This part is the visible skin of a robot's column, round the front and both sides. Heights are from the floor, other sizes from the column's axis.

It continues the outline of the plinth below and a taper ring above: front edge 186 ahead and 244 wide, back edge 145 behind and 316 wide, corner radii 65 in front and 25 behind. In front it runs from 174 to 798 high.

Two base arms, 142 wide with their top at 182, leave the column sideways at its middle. The plinth's back half rises to 183.

The electrics and their supports, up to 221 wide, reach the back. They are fitted first, and the skin must come off forward without disturbing them. A door and a panel close the back; their M4 screws sit 121 to each side at heights 222, 315 and 772.

It must be earthed and stand knocks indoors. The earth stud is M4 and sits 121 to the left, seen from behind, at height 262, where the panel has a 10 mm hole for its head. One per robot, 60 a year.

One 1.5 mm DC01 sheet makes the whole skin, with no seam in view. It is laser-cut flat, with every hole in it, from a blank about 930 × 624 mm. Then it is rolled at the four corners and powder coated.

The back is open by 224 mm, so the 221 mm wide electrics pass with 1.5 mm on each side. What remains of the back forms two flanges for the door's screws. An M4 thread in 1.5 mm sheet would have only two turns, so six 5.4 mm holes take clinch nuts.

The lower edge steps up from 174 to 183.5 high. The step starts 72.5 mm ahead of the axis and runs all the way to the back edge. A notch only as wide as the base arm would catch on it as the cover slides on; this edge passes 1.5 mm above.

One 4.5 mm hole in a flange takes the earth stud.

The part in build123d (millimetres):

```python
"""Column cover. One rolled sheet round the front and sides, open at the back."""

import math
from functools import cache
from typing import NamedTuple
from build123d import *

SIDES = (-1, 1)
PITCH = {2.5: 0.45, 3: 0.5, 4: 0.7, 5: 0.8, 6: 1, 8: 1.25, 12: 1.75}
TAP_DRILL = {2.5: 2.05, 3: 2.5, 4: 3.3, 5: 4.2, 6: 5, 8: 6.8, 12: 10.2}
CLEARANCE = {2.5: 2.9, 3: 3.4, 4: 4.5, 5: 5.5, 6: 6.6, 8: 9, 12: 13.5}
SUNK_HEAD = 2.24
CROSS_W = 142
CROSS_TOP = 182


class Plan(NamedTuple):
    """A trapezium with round corners, wider at the back."""
    front: float
    back: float
    front_half: float
    back_half: float
    front_r: float
    back_r: float


COLUMN = Plan(-186, 145, 122, 158, 65, 25)
WAIST = Plan(-150, 115, 104, 133, 40, 15)
COLUMN_Z = 174
TAPER_Z = 798
WAIST_Z = 875
WAIST_TOP = 1197
SHEET_T = 1.5
CLINCH_HOLE = 5.4
CROSS_GAP = 1.5
DOOR_HALF = {COLUMN: 112, WAIST: 90}  # the opening at the back is wider than all within, so a cover draws off forward
DOOR_LAP = 18
STAY_Z = {COLUMN: (222, 772), WAIST: (902, 1176)}
INLET_TOP = 295
COVER_NUT_Z = {COLUMN: (*STAY_Z[COLUMN], INLET_TOP + 20), WAIST: STAY_Z[WAIST]}
LUG = 12
INLET_Z = 262
CUT = Mode.SUBTRACT
FLIP = Rot(180, 0, 0)


class Holes(NamedTuple):
    """Like holes. Each place lies on the face, with z out of the metal. kind: clear, sunk, tap, tap through, ream, ream blind or plain."""
    kind: str
    size: float
    depth: float
    places: list
    fine_pitch: float = 0


def on_y(y, way=1):
    """A frame on the y axis that looks along +y or -y."""
    return Plane(origin=(0, y, 0), x_dir=(1, 0, 0), z_dir=(0, way, 0)).location


def within(frames, places):
    return [f * p for f in frames for p in places]


def broken(profile):
    """A profile of (r, z) or (r, z, chamfer) with its chamfers drawn."""
    points = []
    for before, here, after in zip(profile[-1:] + profile[:-1], profile, profile[1:] + profile[:1]):
        for other in (before, after) if len(here) > 2 else ():
            share = here[2] / math.dist(here[:2], other[:2])
            points.append((here[0] + (other[0] - here[0]) * share, here[1] + (other[1] - here[1]) * share))
        if len(here) == 2:
            points.append(here)
    return points


def outline(points, plane=Plane.XY):
    with BuildSketch(plane) as sketch:
        with BuildLine():
            Polyline(*points, close=True)
        make_face()
    return sketch.sketch


def turn(profile, mode=Mode.ADD):
    revolve(outline(broken(profile), Plane.XZ), Axis.Z, mode=mode)


def block(x, y, z, frames=(Location(),), mode=Mode.ADD):
    with Locations(*within(frames, [Pos(sum(x) / 2, sum(y) / 2, sum(z) / 2)])):
        Box(abs(x[1] - x[0]), abs(y[1] - y[0]), abs(z[1] - z[0]), mode=mode)


def both(half):
    return -half, half


@cache
def hole_shape(kind, size, depth):
    radius = (CLEARANCE[size] if kind in ("clear", "sunk") else size) / 2
    wall, tip = [(radius, 1), (radius, -depth)], -depth
    if kind == "sunk":
        rim = SUNK_HEAD * size / 2
        wall[:1] = [(rim + 1, 1), (radius, radius - rim)]
    if kind == "tap":
        core, floor = TAP_DRILL[size] / 2, -depth - 3 * PITCH[size]
        wall, tip = wall + [(core, -depth), (core, floor)], floor - 0.6 * core
    if kind == "ream blind":
        wall, tip = [(radius, 1), (radius, -depth - 1)], -depth - 1 - 0.6 * radius
    with BuildPart() as part:
        turn([(0, 1), *wall, (0, tip)])
    return part.part


def drill(*sets):
    for holes in sets:
        shape = hole_shape(*holes[:3])
        with Locations(*holes.places):
            add(shape, mode=CUT)


def plan(shape, z=0, inset=0):
    lean = math.atan2(shape.back_half - shape.front_half, shape.back - shape.front)
    front_half = shape.front_half - inset * (1 / math.cos(lean) - math.tan(lean))
    back_half = shape.back_half - inset * (1 / math.cos(lean) + math.tan(lean))
    with BuildSketch(Plane.XY.offset(z)) as sketch:
        Polygon((-front_half, shape.front + inset), (front_half, shape.front + inset), (back_half, shape.back - inset), (-back_half, shape.back - inset), align=None)
        fillet(sketch.vertices().group_by(Axis.Y)[0], shape.front_r - inset)
        fillet(sketch.vertices().group_by(Axis.Y)[-1], shape.back_r - inset)
    return sketch.sketch


def door_places(shape, beyond=(-LUG, DOOR_LAP / 2)):
    """On the outer face of door and panel: their screws into the stays, then those into the cover."""
    return [Pos(side * (DOOR_HALF[shape] + x), 0, z) * on_y(shape.back + SHEET_T) for x in beyond for z in (COVER_NUT_Z if x > 0 else STAY_Z)[shape] for side in SIDES]


def clinch_places(shape):
    return within(door_places(shape, [DOOR_LAP / 2]), [FLIP * Pos(0, 0, 2 * SHEET_T)])


NOTCH_HALF, NOTCH_TOP = CROSS_W / 2 + CROSS_GAP, CROSS_TOP + CROSS_GAP
COVER_SPAN = {COLUMN: (COLUMN_Z, TAPER_Z), WAIST: (WAIST_Z, WAIST_TOP)}
EARTH_Z = {COLUMN: INLET_Z, WAIST: 1152}
COVER_EARTH = {shape: Pos(side * (DOOR_HALF[shape] + DOOR_LAP / 2), 0, EARTH_Z[shape]) * on_y(shape.back - SHEET_T, -1) for shape, side in ((COLUMN, 1), (WAIST, -1))}
shape = COLUMN

low, high = COVER_SPAN[shape]
with BuildPart() as part:
    extrude(plan(shape, low), high - low)
    extrude(plan(shape, low, SHEET_T), high - low, mode=CUT)
    block(both(DOOR_HALF[shape]), (0, 200), (low, high), mode=CUT)
    if shape == COLUMN:
        block(both(200), (-NOTCH_HALF, 200), (low, NOTCH_TOP), mode=CUT)
    drill(Holes("plain", CLINCH_HOLE, SHEET_T, clinch_places(shape)), Holes("clear", 4, SHEET_T, [COVER_EARTH[shape]]))

result = part.part
```
